This is the foot of a robot arm, between a flat mounting plate and the first joint, 3,000 a year. Heights are from the plate and angles from the cable inlet. Four M8 screws hold it on a 170 mm circle at 45°, 135°, 225° and 315°. Two 8 mm dowels stand 8 mm out of the plate at 66 mm radius, at 90° and 270°, and it must not seat a quarter turn out. The joint sits on a face 38 mm up, with a 116 mm pilot 7 mm long, twelve M6 screws on a 130 mm circle from 15° in 30° steps, and an M3 cross screw at 180°, 4 mm below that face. An M20x1.5 connector enters 21 mm up, and its wires rise through the middle. The foot stays inside 210 mm, connector aside. It sees 252 N m of tilt, and 587 N m in a stop.

At 3,000 a year a die-cast A380 drum pays for its tool. It is open below, so the core pulls straight out; the outside has 1° of draft, the inside wall 2°, and the bosses and the rib inside 1°. The wall is 4.5 mm at the foot.

Four ears, 26 mm wide and 8.5 mm high, carry the M8 screws and keep the foot to about 190 mm. A 587 N m tilt straight toward one ear pulls the screw opposite with 587 / 0.17 = 3.5 kN.

Bosses hang 20 mm below the top face for the M6 threads, whose holes are blind. The dowel bosses reach the plate and are cored from above, which avoids a thick lump. One dowel hole is round and the other a radial slot, which takes up the error in their spacing. A rib inside at 180° lands on a dowel if the foot is set down a quarter turn out.

The model, in FreeCAD:

```python
"""Base bracket."""

import math
import FreeCAD as App
import Part
from FreeCAD import Vector

PILOT_DEEP = 7
DOWEL_PLAY = 0.03
ALIGN_AT = 4  # alignment screw, below the face that the joint sits on
DRAFT = 1

LARGE_SCREWS, LARGE_PCD, LARGE_M, LARGE_PITCH, LARGE_THREAD = 12, 130, 6, 1, 11.5
LARGE_PILOT = 116

BASE_D, BASE_HIGH, BASE_WALL = 150, 38, 4.5
BASE_FOOTPRINT, BASE_PCD, BASE_HOLE = 190, 170, 8.5
BASE_EAR_WIDE, BASE_EAR_HIGH = 26, 8.5
BASE_POCKET_Z, BASE_INLET_Z, BASE_INLET_M = 16, 21, 20
DOWEL_D = 8
DOWEL_R = 66
DOWEL_SLOT = 1
DOWEL_DEEP = 9

EAR_ANGLES = (45, 135, 225, 315)
FLANGE_ANGLES = [180 + 360 * (k + 0.5) / LARGE_SCREWS for k in range(LARGE_SCREWS)]
ORIGIN, AXIS, DOWN = Vector(0, 0, 0), Vector(0, 0, 1), Vector(0, 0, -1)


def tan(degrees):
    return math.tan(math.radians(degrees))


def polar(radius, angle, z=0):
    a = math.radians(angle)
    return Vector(radius * math.cos(a), radius * math.sin(a), z)


def hole(place, into, d, depth):
    """A drilled hole that enters at place and runs along into."""
    return Part.makeCylinder(d / 2, depth + 0.2, place - into * 0.2, into)


def drafted_rib(inner, outer, wide, top, foot, angle, draft=DRAFT):
    """A rib at that angle with a round inner end, of that width at its top and wider toward its foot."""
    wires = []
    for z in (top, foot):
        half, centre = wide / 2 + abs(z - top) * tan(draft), inner + wide / 2
        corners = [Vector(centre, -half, z), Vector(outer, -half, z), Vector(outer, half, z), Vector(centre, half, z)]
        edges = [Part.LineSegment(a, b).toShape() for a, b in zip(corners, corners[1:])]
        edges.append(Part.Arc(corners[3], Vector(centre - half, 0, z), corners[0]).toShape())
        wires.append(Part.Wire(edges))
    return Part.makeLoft(wires, True, True).rotated(ORIGIN, AXIS, angle)


def base_outside():
    drum = Part.makeCone(BASE_D / 2, BASE_D / 2 - BASE_HIGH * tan(DRAFT), BASE_HIGH)
    ears = [drafted_rib(-BASE_FOOTPRINT / 2, -BASE_D / 4, BASE_EAR_WIDE, BASE_EAR_HIGH, 0, a) for a in EAR_ANGLES]
    # pad of the cable inlet
    wires = []
    for z in (0, BASE_HIGH - 3):
        x = BASE_D / 2 - 3
        dx = 4.5 + (BASE_INLET_Z - z) * tan(DRAFT)
        dy = 14 - z * tan(DRAFT)
        wires.append(Part.makePolygon([Vector(x - dx, -dy, z), Vector(x + dx, -dy, z), Vector(x + dx, dy, z),
                                       Vector(x - dx, dy, z), Vector(x - dx, -dy, z)]))
    pad = Part.makeLoft(wires, True, True)
    return drum.multiFuse(ears + [pad]).removeSplitter()


def base_room():
    """Open below, with a boss under each flange screw and over each dowel"""
    roof, inner = BASE_HIGH - PILOT_DEEP, BASE_D / 2 - BASE_WALL
    slope = math.radians(2 * DRAFT)
    corner = inner - roof * math.tan(slope)
    profile = Part.makePolygon([
        Vector(0, 0, 0),
        Vector(0, inner, 0),
        Vector(0, corner + math.sin(slope), roof - math.cos(slope)),
        Vector(0, corner - 1, roof),
        Vector(0, 0, roof),
        Vector(0, 0, 0),
    ])
    room = Part.Face(profile).revolve(ORIGIN, AXIS, 360)
    ribs = [drafted_rib(LARGE_PCD / 2 - 5.5, BASE_D / 2, 11, BASE_HIGH - 20, roof + 1, a) for a in FLANGE_ANGLES]
    ribs += [drafted_rib(DOWEL_R - 6.5, BASE_D / 2, 13, -2, roof + 1, a) for a in (90, 270)]
    ribs.append(drafted_rib(DOWEL_R - DOWEL_D / 2, BASE_D / 2, 4, -2, roof + 1, 180))  # lands on a dowel if the base is a quarter turn out
    return room.cut(ribs)


def base_pockets():
    """They core out the dowel bosses from above"""
    deep = BASE_HIGH - BASE_POCKET_Z
    return [Part.makeCone(3, 3 + deep * tan(2 * DRAFT), deep, polar(DOWEL_R + 0.5, a, BASE_POCKET_Z)) for a in (90, 270)]


def pilot_bore():
    r = LARGE_PILOT / 2
    bore = hole(Vector(0, 0, BASE_HIGH), DOWN, LARGE_PILOT, PILOT_DEEP + 0.5)
    return [bore, Part.makeCone(r, r + 0.7, 0.7, Vector(0, 0, BASE_HIGH - 0.5))]


BASE_ALIGN_R = BASE_D / 2 - (BASE_HIGH - ALIGN_AT - 3) * tan(DRAFT)


def base_holes():
    holes = []
    for a in FLANGE_ANGLES:
        place = polar(LARGE_PCD / 2, a, BASE_HIGH)
        holes.append(hole(place, DOWN, LARGE_M, LARGE_THREAD))
        holes.append(hole(place, DOWN, LARGE_M - LARGE_PITCH, LARGE_THREAD + 2 * LARGE_PITCH))
    holes += [hole(polar(BASE_PCD / 2, a, BASE_EAR_HIGH), DOWN, BASE_HOLE, BASE_EAR_HIGH + 1) for a in EAR_ANGLES]
    holes.append(hole(polar(DOWEL_R, 90), AXIS, DOWEL_D + DOWEL_PLAY, DOWEL_DEEP))

    # cable inlet, square to its drafted pad
    tilt = math.radians(DRAFT)
    inlet = Vector(BASE_D / 2 + 1.5, 0, BASE_INLET_Z)
    holes.append(hole(inlet, Vector(-math.cos(tilt), 0, -math.sin(tilt)), BASE_INLET_M, 11))

    # alignment screw
    place, wall = Vector(-BASE_ALIGN_R, 0, BASE_HIGH - ALIGN_AT), BASE_ALIGN_R - LARGE_PILOT / 2
    holes.append(hole(place, Vector(1, 0, 0), 3.2, wall - 7))
    holes.append(hole(place, Vector(1, 0, 0), 3, wall + 1))
    return holes


def dowel_slot():
    """The second dowel has a slot, which takes up the error in their spacing"""
    r = (DOWEL_D + DOWEL_PLAY) / 2
    near, far = -DOWEL_R + DOWEL_SLOT / 2, -DOWEL_R - DOWEL_SLOT / 2
    wire = Part.Wire([
        Part.LineSegment(Vector(r, far, 0), Vector(r, near, 0)).toShape(),
        Part.Arc(Vector(r, near, 0), Vector(0, near + r, 0), Vector(-r, near, 0)).toShape(),
        Part.LineSegment(Vector(-r, near, 0), Vector(-r, far, 0)).toShape(),
        Part.Arc(Vector(-r, far, 0), Vector(0, far - r, 0), Vector(r, far, 0)).toShape(),
    ])
    return Part.Face(wire).extrude(Vector(0, 0, DOWEL_DEEP))


base = base_outside()
base = base.cut(base_room())
base = base.cut(base_pockets())
for tool in pilot_bore() + base_holes():
    base = base.cut(tool)
base = base.cut(dowel_slot())

result = base.removeSplitter()
Part.show(result)
```
